Three of these hang from the palm of a soft air-driven gripper and do all its moving. 30 are needed a year.

- Datum: the palm's underside, with the finger's axis 41.3 mm from the hand's axis. At rest the finger must just clear a 60 mm round object on the hand's axis.
- The palm is 6 mm thick. Its opening will be cut to the finger's section, 0.3 mm tight. The finger goes in from below by hand, without glue, and must hang there at a repeatable height.
- It bends inward, outward and to both sides, fed by three air lines: one of up to 145 kPa, which bends it inward, and two of up to 105 kPa. Tubes are 3.2 mm outside and are sealed in with adhesive paste from above.
- Aim at the tip: 40° inward, 35° to each side, and 0.95 N inward when held 91 mm down.
- Leak test: 165 kPa, supported from outside.
- Room: 80 mm from the hand's axis, 110 mm below the datum.

Bending every way on three lines means three chambers round a solid core: the filled one swells and lengthens, and the finger curves away from it. I cast it in one piece of 20 Shore A platinum silicone, in a resin-printed mould with steel rods for the bores. Residues in the print keep this silicone from curing, so the mould must first be washed, fully post-cured and coated with acrylic lacquer, then tried with a small pour.

All bores are 6.35 mm and end blind, 87 mm below the palm. The two inner lobes are 13 mm, with 3.3 mm walls; they straddle the work and leave a 60.2 mm circle. The outer lobe has a belly, so its bore steps out by 1.5 mm to stay clear of the neck. That thicker lobe needs more pressure, about 145 kPa for a full stroke by estimate, against 105 kPa for an inner one. At these pressures a free lobe swells on by itself, so each fill must be limited by volume too. Angles and force must be tested.

Above the 6 mm seat a collar, 0.8 mm proud and 4 mm high, springs out over the palm and sets the height. A 1 mm bevel leads it through. Each bore opens into a socket 7.8 mm wide and 6 mm deep, leaving 2.3 mm of adhesive round the tube.

The part in FreeCAD (millimetres):

```python
"""Finger."""

import math
import FreeCAD as App
import Part
from FreeCAD import Vector

SHEET = 6  # thickness of the palm
LOBES = {"A": 0, "B": 120, "C": 240}  # A is the outer chamber, B and C face the work
LOBE_D = 13
LOBE_CIRCLE_R = 13
CORE_D = 13
NECK_R = 1
FINGER_L = 92  # free length, at the core
TIP_SLANT = 9  # the outer lobe ends lowest
TIP_EDGE_R = 0.6
BELLY_PITCH, BELLY_D = 12, 16
BELLY = [(14.5, 21), *[(BELLY_D, crest) for crest in (23, 23.5, 24, 25, 25.5, 25)], (15.5, 23), (12.5, 19.5)]
BORE_DEPTH = 87  # of all three chambers, below the palm
BORE_D = 6.35  # of all three chambers
WALL = (LOBE_D - BORE_D) / 2  # round chambers B and C, and the least round A
OUTER_BORE_R = BELLY[0][1] - WALL - BORE_D / 2  # chamber A from the finger's axis, at the root
JOGGLE, JOGGLE_FROM, JOGGLE_TO = 1.5, 32, 56  # between these depths it steps out with the belly, clear of the lobe's neck
BORE_END_R = 2
COLLAR, COLLAR_H = 0.8, 4  # round the root; it springs out over the palm, which levels the tips, and carries the finger
COLLAR_LEAD = 1  # its top is bevelled, and goes up through the seat first
ROOT_Z = SHEET + COLLAR_H
SOCKET_D, SOCKET_L, SOCKET_LEAD = 7.8, 6, 0.5  # the mouth of each bore, which the seal's plug fills
TIP_PLANE = App.Placement(Vector(0, 0, -FINGER_L), App.Rotation(Vector(0, 1, 0), TIP_SLANT))


def turn(angle):
    return App.Placement(Vector(), App.Rotation(Vector(0, 0, 1), angle))


def spot(frame, x=0, y=0, z=0):
    return frame.multVec(Vector(x, y, z))


def short_arc(start, end, centre):
    """The shorter arc between two points round a centre."""
    middle = (start + end) * 0.5 - centre
    radius = (start - centre).Length
    return Part.Arc(start, centre + middle * (radius / middle.Length), end).toShape()


def mouth_frame(line):
    """The mouth of a chamber, on top of the finger's collar."""
    reach = OUTER_BORE_R if line == "A" else LOBE_CIRCLE_R
    return turn(LOBES[line]) * App.Placement(Vector(reach, 0, ROOT_Z), App.Rotation())


def lobe_circles(outer=BELLY[0]):
    """Each lobe's direction, its centre's distance from the finger's axis, and its radius."""
    d, crest = outer
    return [(angle, crest - d / 2, d / 2) if line == "A" else (angle, LOBE_CIRCLE_R, LOBE_D / 2) for line, angle in LOBES.items()]


def finger_section(over=0, outer=BELLY[0]):
    """Three lobes on a round core, with a fillet on each side of each neck; over: how much larger all round."""
    core = CORE_D / 2 + over
    lobes, feet = [], []
    for angle, reach, radius in lobe_circles(outer):
        frame, lobe = turn(angle), radius + over
        neck = NECK_R + max(reach - lobe - core, 0)  # a lobe that stands off the core has a wider fillet
        x = (reach**2 + (core + neck) ** 2 - (lobe + neck) ** 2) / (2 * reach)
        centre = spot(frame, reach)
        fillets = [spot(frame, x, side * math.sqrt((core + neck) ** 2 - x**2)) for side in (-1, 1)]
        on_core = [f * (core / f.Length) for f in fillets]
        on_lobe = [centre + (f - centre) * (lobe / (f - centre).Length) for f in fillets]
        lobes.append([
            short_arc(on_core[0], on_lobe[0], fillets[0]),
            Part.Arc(on_lobe[0], spot(frame, reach + lobe), on_lobe[1]).toShape(),
            short_arc(on_lobe[1], on_core[1], fillets[1]),
        ])
        feet += on_core
    edges = []
    for arcs, start, end in zip(lobes, feet[1::2], feet[2::2] + feet[:1]):
        edges += [*arcs, short_arc(start, end, Vector())]
    return Part.Wire(edges)


def finger_body():
    """The casting without its chambers: the free length, the root in its seat, and the collar."""
    sections = [finger_section(outer=row).translated(Vector(0, 0, -k * BELLY_PITCH)) for k, row in enumerate(BELLY)]
    collar = finger_section(COLLAR).translated(Vector(0, 0, ROOT_Z - COLLAR_LEAD))
    top = finger_section().translated(Vector(0, 0, ROOT_Z))

    above_tip = Part.makeBox(100, 100, 120, Vector(-50, -50, 0)).transformed(TIP_PLANE.toMatrix())
    body = Part.makeLoft(sections, True, False, False, 8).common(above_tip)
    tip = min(body.Faces, key=lambda f: f.CenterOfMass.z)
    body = body.makeFillet(TIP_EDGE_R, tip.Edges)

    root = Part.Face(sections[0]).extrude(Vector(0, 0, SHEET))
    ring = Part.Face(collar).extrude(Vector(0, 0, COLLAR_LEAD - COLLAR_H))
    lead = Part.makeLoft([collar, top], True)
    return body.multiFuse([root, ring, lead]).removeSplitter()


def bore_socket():
    """The mouth of a bore, with its lead-in; the seal's plug takes this shape."""
    mouth = Part.makeCylinder(SOCKET_D / 2, SOCKET_L - SOCKET_LEAD, Vector(0, 0, -SOCKET_L))
    lead = Part.makeCone(SOCKET_D / 2, SOCKET_D / 2 + SOCKET_LEAD, SOCKET_LEAD, Vector(0, 0, -SOCKET_LEAD))
    return mouth.fuse(lead).removeSplitter()


def bore_path(line):
    """A chamber's centre line, from its mouth to its blind end: joggled in A, straight in B and C."""
    mouth = mouth_frame(line)
    if line == "A":
        start = Vector(OUTER_BORE_R, 0, -JOGGLE_FROM)
        end = Vector(OUTER_BORE_R + JOGGLE, 0, -JOGGLE_TO)
        down = Vector(0, 0, -1)
        step = Part.BSplineCurve()
        step.interpolate(Points=[start, end], InitialTangent=down, FinalTangent=down)
        return Part.Wire([
            Part.LineSegment(spot(mouth), start).toShape(),
            step.toShape(),
            Part.LineSegment(end, Vector(OUTER_BORE_R + JOGGLE, 0, -BORE_DEPTH)).toShape(),
        ])
    return Part.Wire([Part.LineSegment(spot(mouth), spot(mouth, z=-ROOT_Z - BORE_DEPTH)).toShape()])


def chamber(line):
    """The room that a core rod leaves: a blind bore under its socket."""
    mouth = mouth_frame(line)
    plug = bore_socket().transformed(mouth.toMatrix())
    profile = Part.Wire([Part.Circle(spot(mouth), Vector(0, 0, 1), BORE_D / 2).toShape()])
    bore = bore_path(line).makePipeShell([profile], True, False)
    blind_end = [e for e in bore.Edges if e.CenterOfMass.z < -BORE_DEPTH + 0.01]
    bore = bore.makeFillet(BORE_END_R, blind_end)
    return bore.fuse(plug).removeSplitter()


body, chambers = finger_body(), [chamber(line) for line in LOBES]

result = body.cut(chambers)
Part.show(result)
```
